- This beam lies across the back of a six-wheeled rover, rocks freely on one central pivot and carries a steered wheel at each end.
- Datum: the pivot axis; y across, z up.
- Pivot hub: 40 mm spigot, 63 mm flange, six M5 threads on a 52 mm circle. A fixed cap sits close behind the beam, so nothing may stand out there.
- Wheel mounts: flat faces with M8 threads at y = ±502 and ±558, z = -111. The wheels' steering axes are at y = ±530, 88 mm behind those faces; the ground is at z = -505.
- End plates at y = ±594 have 4.5 mm holes at z = -107 and -89.
- An 11 mm harness needs holding at y = ±250.
- Limits: a guard at z = 52 over the middle, with 27° of roll each way; tyres sweep under the ends at z = -165. Behind the ends the steered legs' tops sweep at z = -125; at their stops their corners come within 2.4 mm of the plane of the mounts' faces, and from there slope forward 0.56 mm for each mm down.
- Load on each wheel: 700 N up with 470 N fore or aft at the ground.
- Two a year.

Weight alone hardly troubles a beam this deep. The fore-and-aft pull does, because it bends the beam flatwise and twists it.

I mill it from 20 mm 6061-T6 plate, 86 mm deep in the middle. At the first 40 mm hole, 85 mm from the pivot, 46 mm of depth is left:

- flatwise: 470 N × 445 mm / 3,067 mm³ = 68 MPa
- weight: 14 MPa
- twist, shared by the two strips of 23 × 20 mm beside the hole: 306,000 / 2 / (0.22 × 23 × 400) = 76 MPa

Together that is about 155 MPa, where 6061 yields at 275. A 12 mm plate would reach about 390 and yield.

The middle stays under the guard, and the arms fall to the mounts' bolts. Their lowest edge is at z = -126, 39 mm above the tyres. The legs are the tighter limit: at their stops their sloping corners pass 1.6 mm from that edge, so it can go no lower. Sixteen round holes take out weight and suit a plain milling cutter.

The hub's screws are countersunk to clear the cap. Threads in the top edge take harness clips, and those in the ends take the end plates.

The part in CadQuery (millimetres):

```python
"""Rear bogie. Here x runs across and y up from the pivot axis; the hub seats on z = 0, the wheel mounts on the back face, z = 20."""

import cadquery as cq

TRACK = 1060
REAR_DROP = 335
BEAM_T = 20
REAR_CLIP_X = 250
REAR_HALF = [(0, 42), (350, 42), (594, -78), (594, -126), (462, -126), (305, -44), (0, -44)]
REAR_HOLES = [*[(x, -1, 40) for x in range(85, 281, 65)], (352, -14, 50), (430, -53, 60), (496, -68, 44), (544, -82, 24)]
HUB_SPIGOT = 40
HUB_PCD = 52
MOUNT_H = 20
MOUNT_BOLT_Y = (-28, 28)
BASE_Z = 234
BASE_W = 128
PITCH = {2: 0.4, 3: 0.5, 4: 0.7, 5: 0.8, 6: 1, 8: 1.25}
CLEAR = {2: 2.4, 3: 3.4, 4: 4.5, 5: 5.5, 6: 6.6, 8: 9}


def both_halves(half):
    return half[1:-1] + [(-x, y) for x, y in reversed(half[1:-1])]


def top(body):
    return body.faces(">Z").workplane(origin=(0, 0, 0))


def tapped(body, plane, points, m, depth):
    """Blind threads, the tap drill four pitches deeper."""
    face = cq.Workplane(plane)
    body = body.copyWorkplane(face).pushPoints(points).hole(m, depth)
    return body.copyWorkplane(face).pushPoints(points).hole(round(m - PITCH[m], 1), depth + 4 * PITCH[m])


def beam_pivot(body):
    """The seat of the pivot's hub; the cap hides its screws."""
    body = top(body).pushPoints([(0, 0)]).hole(HUB_SPIGOT + 0.05)
    return top(body).polarArray(HUB_PCD / 2, 0, 360, 6).cskHole(CLEAR[5], 2 * (1.12 * 5 + 0.2), 90)


MOUNT_BOLT_Z = BASE_Z - MOUNT_H / 2
END_SCREWS = (228, 246)

beam = (
    cq.Workplane("XY")
    .polyline(both_halves(REAR_HALF))
    .close()
    .extrude(BEAM_T)
    .edges("|Z")
    .filter(lambda e: abs(e.Center().x) < TRACK / 2)
    .fillet(12)
)

for x, y, d in REAR_HOLES:
    beam = top(beam).pushPoints([(x, y), (-x, y)]).hole(d)

mount_bolts = [(s * TRACK / 2 + y, MOUNT_BOLT_Z - REAR_DROP) for s in (1, -1) for y in MOUNT_BOLT_Y]
beam = top(beam).pushPoints(mount_bolts).hole(CLEAR[8])

upper_edge = cq.Plane(origin=(0, REAR_HALF[0][1], BEAM_T / 2 - 4), xDir=(1, 0, 0), normal=(0, 1, 0))
beam = tapped(beam, upper_edge, [(REAR_CLIP_X, 0), (-REAR_CLIP_X, 0)], 4, 9.5)

for s in (1, -1):
    end = cq.Plane(origin=(s * (TRACK + BASE_W) / 2, -REAR_DROP, BEAM_T / 2), xDir=(0, 1, 0), normal=(s, 0, 0))
    beam = tapped(beam, end, [(z, 0) for z in END_SCREWS], 4, 11)

beam = beam_pivot(beam)

result = beam
```
